This part carries a duster on the wrist of a robot's cleaning arm. Heights run from the wrist servo's mounting face.

- Servo output: face at 3 mm, with a centring recess 8 mm across and 2 mm deep, and three M4 threads on a 16 mm circle.
- Support bearing 25 × 37 × 7, from 33 to 40 mm, flush with the fixed housing. Its inner ring is nearly 29 mm across. Round it, on a 50 mm circle, the heads of four M3 cap screws stand 3 mm proud of the housing.
- Hood plate, 6 mm thick, with its underside at 50 mm: a 25.2 mm hole and three M3 screws on a 40 mm circle.
- Duster tube, 28 mm outside and 25 mm inside, starting at 56 mm and held by one M4 screw at 64 mm.

The duster adds 0.5 kg at 430 mm. The servo peaks at 27 N m. It works at the tip of a 3 m arm. Four a year.

Everything sits round one axis, so one turned piece can centre servo, bearing, hood and duster. At the tip of a long arm it should be light, and the load is small: 0.5 kg at 430 mm is 2.1 N m. Aluminium 6061-T6 suits both.

From the servo outward come a 7.96 mm pilot, a 25.01 mm journal for the bearing and a 28 mm shoulder that touches only its inner ring. A 50 mm flange follows, 4 mm clear of the housing and 1 mm clear of its screw heads, with three M3 threads for the hood plate. The last 25 mm is a 24.8 mm spigot that passes through the plate into the duster's tube.

Three long M4 screws run through the whole hub into the servo. Their holes are drilled from both ends to keep them straight. The duster's screw enters from the side, between two of them.

The three long screws don't hold the servo's peak by friction. Of class 8.8, with 4 kN each, they pass 3 × 4 kN × 0.15 × 8 mm = 14 N m of the 27 N m; beyond that the hub slips in its 4.5 mm holes until the screws bear. So the wrist servo's designer is asked to limit its driver to 9 N m, which the screws pass by friction with a margin of 14 / 9 = 1.6. The duster's weight lies on the axis and asks none of it.

The part in CadQuery (millimetres):

```python
"""Mop hub."""

import cadquery as cq

PITCH = {3: 0.5, 4: 0.7, 5: 0.8, 6: 1.0}  # metric coarse
CLEAR = {3: 3.4, 4: 4.5, 5: 5.5, 6: 6.6}  # clearance holes
BEARING = {6000: (10, 26, 8), 6902: (15, 28, 7), 6805: (25, 37, 7), 6005: (25, 47, 12)}  # bore, outside, width
SLIP = 0.04  # play of a pilot in its bore, and of a bearing that is bonded in
FIT = 0.01  # a bearing's journal is so much over size, k5, and its seat so much under, M7; a hub that slides over it is reamed three times as much over
BOND = 0.2  # taken off a spigot that is bonded into a tube
SMALL_FACE = dict(pilot=36, circle=50, bolts=4, clock=45, thread=3, out=26, recess=8, out_circle=16, out_bolts=3, out_clock=0, out_thread=4)
OUTPUT_H = 3
RECESS_H = 2
AXLE_D = 28
ARM_TUBE = 40
MOP_FLANGE, MOP_SPIGOT, HOOD_CIRCLE, CORE_SCREW, CORE_THREAD = (44, 50), 75, 40, 64, 9  # HOOD_CIRCLE is a diameter and CORE_THREAD a depth; the rest are heights from the wrist servo's mounting face
CORE_D = 28
CORE_WALL = 1.5


def tapped(plane, d, depth):
    """A blind tapped hole, drilled three pitches deeper."""
    thread = cq.Workplane(plane).circle(d / 2).extrude(depth)
    drill = cq.Workplane(plane).circle((d - PITCH[d]) / 2).extrude(depth + 3 * PITCH[d])
    return thread.union(drill)


pilot, journal, tip = SMALL_FACE["recess"] - SLIP, BEARING[6805][0] + FIT, OUTPUT_H + 0.2 - RECESS_H
socket = CORE_D - 2 * CORE_WALL - BOND

hub = (
    cq.Workplane("XY", origin=(0, 0, OUTPUT_H))
    .circle(journal / 2).extrude(ARM_TUBE - OUTPUT_H)
    .faces("<Z").edges().chamfer(0.3)
    .faces("<Z").workplane().circle(pilot / 2).extrude(OUTPUT_H - tip)
    .faces("<Z").edges().chamfer(0.3)
    .faces(">Z").workplane().circle(AXLE_D / 2).extrude(MOP_FLANGE[0] - ARM_TUBE)
    .faces(">Z").workplane().circle((HOOD_CIRCLE + 10) / 2).extrude(MOP_FLANGE[1] - MOP_FLANGE[0])
    .faces(">Z").workplane().circle(socket / 2).extrude(MOP_SPIGOT - MOP_FLANGE[1])
    .faces(">Z").edges().chamfer(0.3)
)

top = cq.Plane(origin=(0, 0, MOP_SPIGOT), xDir=(1, 0, 0), normal=(0, 0, 1))
output_bolts = (
    cq.Workplane(top)
    .polarArray(SMALL_FACE["out_circle"] / 2, SMALL_FACE["out_clock"], 360, SMALL_FACE["out_bolts"])
    .circle(CLEAR[4] / 2)
    .extrude(-MOP_SPIGOT)
)
hood_screws = cq.Workplane(top).polarArray(HOOD_CIRCLE / 2, 0, 360, 3).circle(3 / 2).extrude(-MOP_SPIGOT)
core_screw = cq.Plane(origin=(-socket / 2, 0, CORE_SCREW), xDir=(0, 1, 0), normal=(1, 0, 0))

hub = hub.cut(output_bolts)  # the screws pass 14 N m by friction: the servo's driver is to be limited to 9
hub = hub.cut(hood_screws)  # tapped M3
hub = hub.cut(tapped(core_screw, 4, CORE_THREAD))

result = hub
```
